This housing joins a robot's elbow drive to its forearm drive; its weight loads the shoulder. Origin on the elbow axis (y, left); x forward, z up; mm.

1. Elbow reducer, from the right: Ø113 pilot, Ø133 flange seated at y −44, sixteen M5 on Ø123. Peak 600 N m.
2. Its motor: face at y 0, Ø70 spigot, four M6 on Ø90; Ø42 × 7 shaft seal. On the same face, an M6 grease nipple at x 0, z 48 and an M4 earth screw at x 48, z 0.
3. Forearm reducer, axis along x at z 200: Ø90 pilot, Ø110 flange seated at x 258, eight M4 on Ø102.
4. Rear plate at x 96: Ø60 spigot, four M5 on Ø76. A fixed Ø60 tube, glued into the same bore as far as x 112, keeps the leads off the forearm's turning drive tube.
5. Nine leads enter right at x 180, z 192 (Ø54 opening, face y −80, four M4 on Ø68) and leave left at x 134, z 62 (Ø36, face y 44).
6. Mast plate at z 282: M8 at x 150 and 215, y ±24.
7. Stops: buffers on the lower arm at radius 90, y −62, 145° forward of upright; travel 145° up, 75° down. Zero marks for a gauge blade: a notch 6 wide at the top of each joint face, y −74 and x 297.
8. 300 a year.

Two drives cross at right angles, 200 mm apart, with a cable way between them. I cast it in A356: iron would load the shoulder, and 300 a year does not repay a die.

The shape is two barrels joined by a hollow web with 8 mm walls. The mould parts across the elbow axis, and all cast sides draft away from there. One core forms the web's room and another the elbow barrel, whose wall stays whole between them, so the leads keep clear of that drive.

The reducer's 600 N m peak puts 600 / 0.0615 / 16 = 610 N on each M5 screw. Its pilot is 21 mm long.

The boss round the right-hand opening is heavy and stands off a thin wall. A 40 mm wide pad inside the barrel links it to the forearm reducer's seat, which feeds it as it freezes. Two cast lugs on the elbow barrel meet the stop buffers.

CAD program (CadQuery, mm):

```python
"""Elbow housing."""

import math

import cadquery as cq

FOREARM_OFFSET = 200
PITCH = {3: 0.5, 4: 0.7, 5: 0.8, 6: 1, 8: 1.25, 10: 1.5, 12: 1.75, 16: 2}
TAP_DRILL = {3: 2.5, 4: 3.3, 5: 4.2, 6: 5, 8: 6.8, 10: 8.5, 12: 10.2, 16: 14}
DRILL_POINT = 140
RUN_OUT = 2.5  # pitches of drilled hole under a blind thread
LEAD_IN = 0.5
RIM = 1  # the chamfer on open edges of thick plates and of the castings' machined faces
DRAFT, LEAST_DRAFT = 1.5, 1.1
STOCK = 3  # on the machined faces of castings


def circle_of(d, count, start=0, at=(0, 0)):
    return angles_on(d, [start + 360 * k / count for k in range(count)], at)


def angles_on(d, angles, at=(0, 0)):
    return [(at[0] + d / 2 * math.cos(math.radians(a)), at[1] + d / 2 * math.sin(math.radians(a))) for a in angles]


class SERVO_80:
    spigot, circle = 70, 90


class RV_25N:
    carrier, case, flange, flange_to = 94, 113, 133, 38
    circle, screws, screw = 123, 16, 5


class WAVE_25:
    flange, flange_to, back = 110, 44, 90
    circle, screws = 102, 8


J3_FACE = -82
ELBOW_BARREL, ELBOW_ENDS, ELBOW_MOUTH = 152, (-74, 52), 138
J3_MOTOR_FACE, J3_POCKET = 0, 120
J3_REDUCER_SEAT = [(RV_25N.flange + 2, ELBOW_ENDS[0], J3_FACE + RV_25N.flange_to), (RV_25N.case, J3_FACE + RV_25N.flange_to, -23), (RV_25N.carrier + 4, -23, -18)]
J3_SEAL = (30, 42, 7)
J3_MOTOR_SEAT = [(SERVO_80.spigot, J3_MOTOR_FACE, -5), (J3_SEAL[1], -5, -13), (34, -13, -18)]
J3_GREASE, ELBOW_EARTH_AT = (0, 48), (48, 0)
J3_LUGS, J3_LUG = (44, 316), (70, 98, 22)
WEB = [(-8, 72, 10), (168, 104, 14), (186, 170, 10), (262, 170, 10), (252, 120, 30), (48, -54, 20), (-20, 0, 10)]  # x, z, radius
WEB_SIDES, WEB_EDGE, WEB_WALL = (-32, 42), 12, 8
WEB_RIB = [(274, 150, 6), (262, 112, 20), (52, -56, 6), (50, -30, 6), (240, 120, 10), (250, 150, 6)]
WEB_RIB_SIDES = (-8, 56)
J4_ENDS, J4_FACE = (96, 297), 302
J4_BARREL = [(90, J4_ENDS[0] - 4), (124, 106), (144, 128), (148, 160), (148, J4_ENDS[1] + 4)]  # diameter, x
J4_WALL = 8
J4_REDUCER_SEAT = [(WAVE_25.flange + 2, J4_ENDS[1], J4_FACE - WAVE_25.flange_to), (WAVE_25.back, J4_FACE - WAVE_25.flange_to, 240)]
J4_REAR_SEAT = [(60, J4_ENDS[0], 112)]
J4_AXIS = (0, FOREARM_OFFSET)
GROMMET_AT, GROMMET_HOLE, GROMMET_PAD, GROMMET_FACE = (134, 62), 36, 46, 44
HATCH_AT = (180, 192)
HATCH_HOLE = 54
HATCH = 82
HATCH_FACE = -80
HATCH_SCREWS = circle_of(68, 4, 45, HATCH_AT)
HATCH_FEED = (40, -54)  # a pad inside the barrel, which feeds the hatch's boss from the heavy J4 seat: width, its face
TOP_FACE, TOP_PADS, TOP_PAD = 282, (150, 215), (24, 72)
TOP_SCREWS = [(x, y) for x in TOP_PADS for y in (-24, 24)]
WING_SCREWS = circle_of(76, 4, 45, J4_AXIS)
ZERO_NOTCH = 6
ZERO_MARKS = {  # axis, the joint's place across it, direction, the notch's inner radius, from and to
    "elbow J3": ("y", (0, 0), 90, 71, ELBOW_ENDS[0], ELBOW_ENDS[0] + 6),
    "elbow J4": ("x", J4_AXIS, 90, 70, J4_ENDS[1], J4_ENDS[1] - 6),
}
UNIT = {"x": cq.Vector(1, 0, 0), "y": cq.Vector(0, 1, 0), "z": cq.Vector(0, 0, 1)}
ACROSS = {"x": "YZ", "y": "XZ", "z": "XY"}
CENTRE = [(0, 0)]


def point(axis, at, t):
    """The point at t on the line along axis; at gives the two other coordinates in order."""
    return cq.Vector(*{"x": (t, *at), "y": (at[0], t, at[1]), "z": (*at, t)}[axis])


def spot(axis, at, t):
    """A place on that line whose z points along it."""
    return cq.Location(cq.Plane(point(axis, at, t), cq.Plane.named(ACROSS[axis]).xDir, UNIT[axis]))


def outline(corners, plane, origin=(0, 0, 0)):
    """A face from corners (x, y) or (x, y, radius)."""
    points, runs = [cq.Vector(c[0], c[1]) for c in corners], []
    for k, corner in enumerate(corners):
        here, radius = points[k], corner[2] if len(corner) > 2 else 0
        if radius:
            back, on = (points[k - 1] - here).normalized(), (points[(k + 1) % len(points)] - here).normalized()
            half = back.getAngle(on) / 2
            leg = radius / math.tan(half)
            runs.append((here + back * leg, here + (back + on).normalized() * (radius * (1 / math.sin(half) - 1)), here + on * leg))
        else:
            runs.append((here,))
    path = cq.Workplane(plane, origin=origin).moveTo(runs[0][0].x, runs[0][0].y)
    for run, after in zip(runs, runs[1:] + runs[:1]):
        if len(run) == 3:
            path = path.threePointArc((run[1].x, run[1].y), (run[2].x, run[2].y))
        if (after[0] - run[-1]).Length > 1e-6:
            path = path.lineTo(after[0].x, after[0].y)
    return cq.Face.makeFromWires(path.wire().val())


def oblong(x0, x1, y0, y1, radius=0):
    return [(x0, y0, radius), (x1, y0, radius), (x1, y1, radius), (x0, y1, radius)]


def inset(corners, by):
    """The same outline, smaller by that much all round."""
    points = [cq.Vector(c[0], c[1]) for c in corners]
    turn = math.copysign(1, sum(a.cross(b).z for a, b in zip(points, points[1:] + points[:1])))
    moved = []
    for k, corner in enumerate(corners):
        a, b = (points[k] - points[k - 1]).normalized(), (points[(k + 1) % len(points)] - points[k]).normalized()
        inward = cq.Vector(-a.y - b.y, a.x + b.x) * (turn / (1 + a.dot(b)))
        radius = max(corner[2] - by * turn * math.copysign(1, a.cross(b).z), 1)
        moved.append((corner[0] + inward.x * by, corner[1] + inward.y * by, radius))
    return moved


def radial(angle, start, end, width, at=(0, 0), radius=3):
    """The outline of a lug that points away from at; the angle counts from the first coordinate."""
    c, s = math.cos(math.radians(angle)), math.sin(math.radians(angle))
    return [(at[0] + r * c - w * s, at[1] + r * s + w * c, radius) for r, w, _ in oblong(start, end, -width / 2, width / 2)]


def prism(corners, axis, start, end, draft=0, edge=0):
    """Extrudes an outline along an axis, with draft and a rounded far edge if given."""
    near = outline(corners, ACROSS[axis], (UNIT[axis] * start).toTuple())
    if draft:
        smaller = inset(corners, abs(end - start) * math.tan(math.radians(draft)))
        far = outline(smaller, ACROSS[axis], (UNIT[axis] * end).toTuple())
        solid = cq.Solid.makeLoft([near.outerWire(), far.outerWire()], True)
    else:
        solid = cq.Solid.extrudeLinear(near, UNIT[axis] * (end - start))
    body = cq.Workplane(obj=solid)
    if edge:
        body = body.faces((">" if end > start else "<") + axis.upper()).edges().fillet(edge)
    return body


def slab(corners, axis, start, end, edge=0, parting=0):
    """A cast block: widest at the parting, drafted both ways."""
    return prism(corners, axis, parting, start, DRAFT, edge).union(prism(corners, axis, parting, end, DRAFT, edge))


def turned(profile, axis="z", places=CENTRE):
    """Revolves a profile of (diameter, along) or (diameter, along, radius)."""
    profile = [p for p, before in zip(profile, profile[-1:] + profile) if p[:2] != before[:2]]
    face = outline([(p[0] / 2, *p[1:]) for p in profile], "XZ")
    solid = cq.Solid.revolve(face, 360.0, cq.Vector(0, 0, 0), cq.Vector(0, 0, 1))
    return cq.Workplane().newObject([solid.moved(spot(axis, at, 0)) for at in places])


def steps(runs):
    """A turned profile from runs of (diameter, from, to)."""
    return [(0, runs[0][1])] + [(d, t) for d, *ends in runs for t in ends] + [(0, runs[-1][2])]


def boss(d, start, end, axis, places=CENTRE, edge=0):
    """A cast round, d across at its end and wider toward its start by the draft."""
    root = d + 2 * abs(end - start) * math.tan(math.radians(DRAFT))
    return turned([(0, start), (root, start), (d, end, edge), (0, end)], axis, places)


def drill(d, start, end, axis="z", places=CENTRE):
    return turned(steps([(d, start, end)]), axis, places)


def drill_tip(d):
    return d / 2 / math.tan(math.radians(DRILL_POINT / 2))


def tap(d, start, end, axis="z", places=CENTRE):
    """A blind metric thread over its tap drill."""
    way, core = math.copysign(1, end - start), TAP_DRILL[d]
    floor = end + way * RUN_OUT * PITCH[d]
    return turned([(0, start), (d, start), (d, end), (core, end), (core, floor), (0, floor + way * drill_tip(core))], axis, places)


def port(d, start, end, axis="z", places=CENTRE):
    """A passage at the tap drill's size, threaded at its mouth for a plug or nipple."""
    mouth = start + math.copysign(1.5 * d, end - start)
    return turned(steps([(d, start, mouth), (TAP_DRILL[d], mouth, end)]), axis, places)


def seat(runs, axis="z", at=(0, 0), pilots=(0,)):
    """A stepped bore; the runs that take a spigot, bearing or seal have a lead-in."""
    profile = [(0, runs[0][1])]
    for k, (d, start, end) in enumerate(runs):
        mouth = [(d + 2 * LEAD_IN, start), (d, start + math.copysign(LEAD_IN, end - start))] if k in pilots else [(d, start)]
        profile += [*mouth, (d, end)]
    return turned(profile + [(0, runs[-1][2])], axis, [at])


def face_off(axis, level, way):
    """What stands beyond a level, to be machined away all over."""
    return prism(oblong(-1000, 1000, -1000, 1000), axis, level, level + 60 * way)


def face_at(part, axis, level):
    """The largest flat face at that level."""
    faces = part.faces("|" + axis.upper()).vals()
    return max((f for f in faces if abs(f.Center().dot(UNIT[axis]) - level) < 0.01), key=lambda f: f.Area())


def break_rim(part, axis, level, size=RIM):
    return part.newObject(face_at(part, axis, level).outerWire().Edges()).chamfer(size)


def break_round(d, level, way, axis, places=CENTRE):
    """The same chamfer round a faced boss; way points out of the metal."""
    return turned([(d - 2 * RIM, level), (d + RIM, level), (d + RIM, level - 1.5 * way * RIM)], axis, places)


def draft_off(axis, level, way, pull, reach):
    """Leaves the stock on a face that lies along the pull: 2 mm at reach from the parting, and more toward it."""
    ridge = [(2, -reach), (2 + reach * math.tan(math.radians(LEAST_DRAFT)), 0), (2, reach), (20, reach), (20, -reach)]
    corners = [(level + way * stock, at)[::1 if axis < pull else -1] for stock, at in ridge]
    return prism(corners, ({*"xyz"} - {axis, pull}).pop(), -400, 400)


def blend(part, added, radius):
    """Adds to a casting and fillets the seam between the two."""
    old = cq.Compound.makeCompound(part.edges().vals() + added.edges().vals())

    def is_new(edge):
        return old.distance(cq.Vertex.makeVertex(*edge.positionAt(0.4).toTuple())) > 1e-3

    return part.union(added).edges().filter(is_new).fillet(radius)


def zero_mark(name):
    """The notch of a zero mark."""
    axis, at, angle, radius, start, end = ZERO_MARKS[name]
    return prism(radial(angle, radius, radius + 15, ZERO_NOTCH, at, 2.5), axis, start, end)


PRINT = 30  # how far a core reaches out into the sand


def case_holes(reducer, at=(0, 0)):
    return circle_of(reducer.circle, reducer.screws, 180 / reducer.screws, at)


def elbow_barrel():
    right, left = ELBOW_ENDS
    return turned([(0, right - STOCK), (ELBOW_BARREL - 3, right - STOCK), (ELBOW_BARREL, 0), (ELBOW_MOUTH, left, 4), (0, left)], "y")


def j4_barrel_profile(wall=0, start=None, end=None):
    (rear, a), (low, b), (high, c), (waist, d), (front, e) = [(across - 2 * wall, x) for across, x in J4_BARREL]
    a, e = start or a, end or e
    return [(0, a), (rear, a), (low, b + wall, 20), (high, c + wall / 2, 40), (waist, d, 200), (front, e), (0, e)]


def elbow_outside():
    part = turned(j4_barrel_profile(), "x", [J4_AXIS])
    part = part.cut(draft_off("x", J4_ENDS[0], -1, "y", 60))
    part = part.cut(draft_off("x", J4_ENDS[1], 1, "y", 80))
    part = part.union(prism(WEB, "y", 0, WEB_SIDES[0], DRAFT, WEB_EDGE - 4))
    part = blend(part, prism(WEB, "y", 0, WEB_SIDES[1], DRAFT, WEB_EDGE - 4), 10)
    part = part.union(elbow_barrel())
    part = part.union(slab(WEB_RIB, "y", *WEB_RIB_SIDES, 3))
    part = part.union(slab(radial(90 - J3_LUGS[1], *J3_LUG[:2], J3_LUG[2] + 4, radius=6), "y", ELBOW_ENDS[0] + 2, 8, 2))
    part = part.union(prism(radial(90 - J3_LUGS[0], *J3_LUG[:2], J3_LUG[2] + 4, radius=5), "y", -10, ELBOW_ENDS[0] + 2, DRAFT, 2))
    part = blend(part, boss(HATCH, -10, HATCH_FACE - STOCK, "y", [HATCH_AT], 2), 4)
    part = part.union(boss(GROMMET_PAD, WEB_SIDES[1] - 4, GROMMET_FACE + STOCK, "y", [GROMMET_AT], 6))
    for x in TOP_PADS:
        pad = oblong(x - TOP_PAD[0] / 2, x + TOP_PAD[0] / 2, TOP_FACE - 30, TOP_FACE + STOCK, 4)
        part = part.union(slab(pad, "y", -TOP_PAD[1] / 2, TOP_PAD[1] / 2, 2))
    return part


def elbow_cores():
    room = slab(inset(WEB, WEB_WALL), "y", WEB_SIDES[0] + WEB_WALL, WEB_SIDES[1] - WEB_WALL)
    room = room.cut(elbow_barrel())
    room = room.cut(prism(oblong(J4_REDUCER_SEAT[1][2], 300, 100, 300), "y", -60, 60))
    room = room.union(turned(j4_barrel_profile(J4_WALL, J4_REAR_SEAT[0][2] - 2, J4_REDUCER_SEAT[1][2]), "x", [J4_AXIS]))
    for x in TOP_PADS:
        room = room.cut(prism(oblong(x - 10, x + 10, TOP_FACE - 24, TOP_FACE, 3), "y", -60, 60))
    room = room.cut(boss(HATCH - 2, HATCH_FACE, HATCH_FACE + 16, "y", [HATCH_AT], 3))
    room = room.cut(prism(radial(0, HATCH_HOLE / 2, HATCH, HATCH_FEED[0], HATCH_AT, 5), "y", HATCH_FACE, HATCH_FEED[1], DRAFT, 3))
    (mouth, front, shoulder), (back, *_) = J4_REDUCER_SEAT
    room = room.union(turned(steps([(J4_REAR_SEAT[0][0] - 2 * STOCK, J4_ENDS[0] - PRINT, 150), (back - 2 * STOCK, 150, shoulder + STOCK), (mouth - 2 * STOCK, shoulder + STOCK, front + PRINT)]), "x", [J4_AXIS]))
    room = room.union(boss(HATCH_HOLE - 2 * STOCK, -20, HATCH_FACE - PRINT, "y", [HATCH_AT]))
    room = room.union(boss(GROMMET_HOLE - 2 * STOCK, 10, GROMMET_FACE + PRINT, "y", [GROMMET_AT]))

    (mouth, right, shoulder), (case, _, bottom), (relief, _, floor) = J3_REDUCER_SEAT
    barrel = turned([  # the mouth's wall thickens toward the shoulder that feeds it
        (0, right - PRINT), (mouth - 12, right - PRINT), (mouth - 10, right - STOCK), (mouth - 14, shoulder - STOCK), (case - 2 * STOCK, shoulder - STOCK), (case - 8, bottom - STOCK),
        (relief - 8, bottom - STOCK), (relief - 10, floor - STOCK), (28, floor - STOCK), (28, J3_MOTOR_FACE + STOCK), (J3_POCKET - 2, J3_MOTOR_FACE + STOCK, 3), (J3_POCKET + 2, ELBOW_ENDS[1] + PRINT), (0, ELBOW_ENDS[1] + PRINT),
    ], "y")
    return room, barrel


part = elbow_outside()
for core in elbow_cores():
    part = part.cut(core)

# J3
part = part.cut(drill(ELBOW_BARREL + 4, ELBOW_ENDS[0] - 10, ELBOW_ENDS[0], "y"))
part = break_rim(part, "y", ELBOW_ENDS[0])
part = part.cut(seat(J3_REDUCER_SEAT, "y", pilots=(0, 1)))
shoulder = J3_REDUCER_SEAT[0][2]
part = part.cut(tap(RV_25N.screw, shoulder, shoulder + 13, "y", case_holes(RV_25N)))
part = part.cut(drill(J3_POCKET - 10, J3_MOTOR_FACE, J3_MOTOR_FACE + 10, "y"))
part = part.cut(seat(J3_MOTOR_SEAT, "y", pilots=(0, 1)))
part = part.cut(tap(6, J3_MOTOR_FACE, J3_MOTOR_FACE - 13.5, "y", circle_of(SERVO_80.circle, 4, 45)))
part = part.cut(port(6, J3_MOTOR_FACE, -24, "y", [J3_GREASE]))
part = part.cut(tap(4, J3_MOTOR_FACE, J3_MOTOR_FACE - 9, "y", [ELBOW_EARTH_AT]))
part = part.cut(zero_mark("elbow J3"))

# J4
part = part.cut(face_off("x", J4_ENDS[1], 1))
part = break_rim(part, "x", J4_ENDS[1])
part = part.cut(seat(J4_REDUCER_SEAT, "x", J4_AXIS, pilots=(1,)))
shoulder = J4_REDUCER_SEAT[0][2]
part = part.cut(tap(4, shoulder, shoulder - 10, "x", case_holes(WAVE_25, J4_AXIS)))
part = part.cut(drill(116, J4_ENDS[0] - 10, J4_ENDS[0], "x", [J4_AXIS]))
part = part.cut(seat(J4_REAR_SEAT, "x", J4_AXIS))
part = part.cut(tap(5, J4_ENDS[0], J4_ENDS[0] + 10.5, "x", WING_SCREWS))
part = part.cut(zero_mark("elbow J4"))

# Cable ways and the pads of the mast plate
part = part.cut(drill(HATCH + 8, HATCH_FACE - 10, HATCH_FACE, "y", [HATCH_AT]))
part = part.cut(break_round(HATCH, HATCH_FACE, -1, "y", [HATCH_AT]))
part = part.cut(seat([(HATCH_HOLE, HATCH_FACE, HATCH_FACE + 28)], "y", HATCH_AT))
part = part.cut(tap(4, HATCH_FACE, HATCH_FACE + 9, "y", HATCH_SCREWS))
part = part.cut(drill(GROMMET_PAD + 4, GROMMET_FACE, WEB_RIB_SIDES[1] + 1, "y", [GROMMET_AT]))
part = part.cut(seat([(GROMMET_HOLE, GROMMET_FACE, GROMMET_FACE - 14)], "y", GROMMET_AT))
part = part.cut(face_off("z", TOP_FACE, 1))
part = part.cut(tap(8, TOP_FACE, TOP_FACE - 14, places=TOP_SCREWS))

result = part
```
